- Joins a side gas nozzle to the end of an adjustable friction arm on a welding head.
- Datum: the end face of the arm, which is Ø16 and carries an M6 stud, 9 mm long.
- The nozzle is a Ø12 tube that lies parallel to the stud. It must slide to set its distance from the weld, then lock without tools thicker than a hex key.
- The nozzle's rear end and its hose fitting, 10 mm across flats, run back alongside the arm, so the two may not touch.
- The nozzle must stay as close to the arm as that allows, to keep the arm from twisting.
- Loads: the tug of a 6 mm hose and quick robot moves.
- Heat and some spatter; 300 a year.

Two parallel holes in a small block do the job. The arm's radius is 8 mm and the nozzle's 6 mm, so an offset of 15 mm leaves 1 mm between them, the closest that is safe.

The block is 34 × 22 × 22 mm. The 12.1 mm hole runs its full 22 mm length, which keeps the nozzle from rocking. The M6 hole is 11 mm deep for the 9 mm stud, so the arm's end seats on the face. About 6 mm of metal remains between the two holes.

An M4 set screw comes in from the side through a 6 mm wall and locks the nozzle. A split clamp would grip more evenly, but needs a slot and a longer screw for a load this small.

It is milled from a squared 6061 block and anodised. Every feature is a straight hole, so few set-ups are needed.

The model, in CadQuery:

```python
"""Gas clamp. The nozzle lies along z and blows toward +z; the arm's end face seats at z = -14, with its stud at x = 15."""

import cadquery as cq

PITCH = {3: 0.5, 4: 0.7, 5: 0.8, 6: 1, 8: 1.25, 10: 1.5, 12: 1.75, 16: 2}

clamp = cq.Workplane("XY", origin=(-11, -12, -14)).box(34, 22, 22, centered=False)

# Nozzle bore, right through
clamp = clamp.cut(cq.Workplane("XY", origin=(0, 0, -14)).circle(12.1 / 2).extrude(22))

# M6 for the stud. A blind thread's core hole goes two pitches deeper.
thread = cq.Workplane("XY", origin=(15, 0, -14)).circle(6 / 2).extrude(11)
core = cq.Workplane("XY", origin=(15, 0, -14)).circle((6 - PITCH[6]) / 2).extrude(11 + 2 * PITCH[6])
clamp = clamp.cut(thread).cut(core)

# M4 from the front into the bore
clamp = clamp.cut(cq.Workplane("XZ", origin=(0, -5, -3)).circle(4 / 2).extrude(7))

result = clamp
```
